A tall mast stands welded on a round turntable and is shaken sideways whenever the machine stops turning. It needs stiffening at its foot, two pieces on each side.
- Mast: rectangular tube, 200 mm across its two side faces. The flat of each side face runs from 88 mm behind the turning axis to 68 mm before it; beyond that the corners are round.
- Turntable: flat top, 219 mm in radius. Nothing may stand over its edge.
- Sideways moment at the foot: 1.7 kN m, reversing at every stop.
- The mast's front and back must stay free for guides and a cover.
- 240 a year, all alike.

With front and back taken, the stiffening has to stand out from the side faces. I use a tapered plate of 12 mm S235, laser-cut and welded along the mast and the turntable.

The foot reaches 98 mm out from the mast. Placed with its outer face at 68 mm, the last of the flat, its far corner lies at √(68² + 198²) = 209.4 mm, and a weld with legs of 7 mm round it ends at √(75² + 205²) = 218.3 mm, just inside the turntable's edge. At 108 mm the plate itself would still fit, but its weld would reach √(75² + 215²) = 227.7 mm, 8.7 mm over the edge. A pair widens the mast's base from 200 to 396 mm. The plate is 560 mm high and narrows to 20 mm at the top, so the stiffness fades out instead of ending at a step.

The inner bottom corner is cut off by 15 mm at 45 degrees. Left square, it would ride on the weld between mast and turntable, and the plate couldn't seat. The foot stands on the remaining 83 mm.

Stress is low: 1.7 kN m over 313 mm between the feet's middles, shared by two plates, pulls each with 2.7 kN. The outer top corner is rounded by 12 mm, and three holes of 44, 36 and 28 mm follow the taper, with at least 13 mm of plate on either side.

CAD program (CadQuery, mm):

```python
"""Gusset."""

import cadquery as cq

GUSSET_H = 560
GUSSET_FOOT = 98  # keeps the weld round it inside the turntable's edge
GUSSET_BEVEL = 15  # clears the weld between mast and turntable
GUSSET_TIP = 20
GUSSET_T = 12
GUSSET_HOLES = ((45, 62, 44), (35, 198, 36), (28, 305, 28))  # from the mast, above the turntable, diameter

gusset = (
    cq.Workplane("XY")
    .polyline([(GUSSET_BEVEL, 0), (GUSSET_FOOT, 0), (GUSSET_TIP, GUSSET_H), (0, GUSSET_H), (0, GUSSET_BEVEL)])
    .close()
    .extrude(GUSSET_T)
    .edges("|Z and >Y")
    .edges(">X")
    .fillet(GUSSET_T)
)
for x, y, diameter in GUSSET_HOLES:
    gusset = gusset.cut(cq.Workplane("XY").moveTo(x, y).circle(diameter / 2).extrude(GUSSET_T))

result = gusset
```
